Exhaust from a glow engine carries a lot of oil, and on this helicopter the muffler blows straight aft beneath the tail boom. We want a tailpipe that turns it downward.

The muffler's outlet is a plain metal tube of 14 mm outside and 11 mm inside. It runs level, and 14 mm of it are free to grip. Gas and metal reach about 150 °C. Measured from the outlet's axis, the boom is 137 mm higher and the ground 88 mm lower. The stream should leave at least 25 mm below that axis. It must not choke the engine, must survive being knocked on grass, and has to come off for cleaning. One per helicopter, 1,500 a year.

150 °C, oil and knocks point to silicone rubber, pressed round a bent core. The finished pipe is flexible enough to be stripped off that core.

The socket is 13.8 mm in bore and 12 mm deep, so it stretches 0.2 mm over the outlet. The collar round it is 18 mm outside and 15 mm long, with room for two cable ties over the metal tube.

Beyond it the pipe is 16 mm outside with 2 mm walls. Its 12 mm bore is wider than the outlet's 11, so the pipe itself doesn't narrow the way out. The knee lies 29 mm from the socket's mouth; from there the pipe runs 62 mm at 33 degrees downward. The end's middle lies 62 x sin 33 = 34 mm below the outlet's axis, which leaves over 45 mm to the ground. The knee is rounded to 12 mm on the middle line.

The model, in FreeCAD:

```python
"""Deflector. x runs aft along the outlet's axis from the socket's mouth, and y is up."""

import math
import FreeCAD as App
import Part
from FreeCAD import Vector


def polar(radius, degrees):
    return Vector(radius * math.cos(math.radians(degrees)), radius * math.sin(math.radians(degrees)), 0)


def rod(start, end, d):
    run = end - start
    return Part.makeCylinder(d / 2, run.Length, start, run)


OUTLET_D = 14
OUTLET_END = 82
DEFLECTOR_X, DEFLECTOR_KNEE, DEFLECTOR_ANGLE, DEFLECTOR_LEG, DEFLECTOR_D, DEFLECTOR_WALL = 70, 29, 33, 62, 16, 2
BEND_R = 12


def deflector_pipe(d, beyond=0):
    """A bent round bar along the deflector's middle line, in the xy plane."""
    way = polar(1, -DEFLECTOR_ANGLE)
    knee = Vector(DEFLECTOR_KNEE, 0, 0)
    tangent = BEND_R * math.tan(math.radians(DEFLECTOR_ANGLE / 2))
    bend_start = knee - Vector(tangent, 0, 0)
    bend_end = knee + way * tangent

    section = Part.Face(Part.Wire(Part.makeCircle(d / 2, bend_start, Vector(1, 0, 0))))
    bend = section.revolve(bend_start - Vector(0, BEND_R, 0), Vector(0, 0, -1), DEFLECTOR_ANGLE)
    inlet = rod(Vector(-beyond, 0, 0), bend_start, d)
    leg = rod(bend_end, knee + way * (DEFLECTOR_LEG + beyond), d)
    return inlet.multiFuse([bend, leg]).removeSplitter()


deflector = deflector_pipe(DEFLECTOR_D)
deflector = deflector.fuse(rod(Vector(0, 0, 0), Vector(15, 0, 0), OUTLET_D + 2 * DEFLECTOR_WALL))
deflector = deflector.cut(deflector_pipe(DEFLECTOR_D - 2 * DEFLECTOR_WALL, beyond=1))
deflector = deflector.cut(rod(Vector(0, 0, 0), Vector(OUTLET_END - DEFLECTOR_X, 0, 0), OUTLET_D - 0.2))

result = deflector.removeSplitter()
Part.show(result)
```
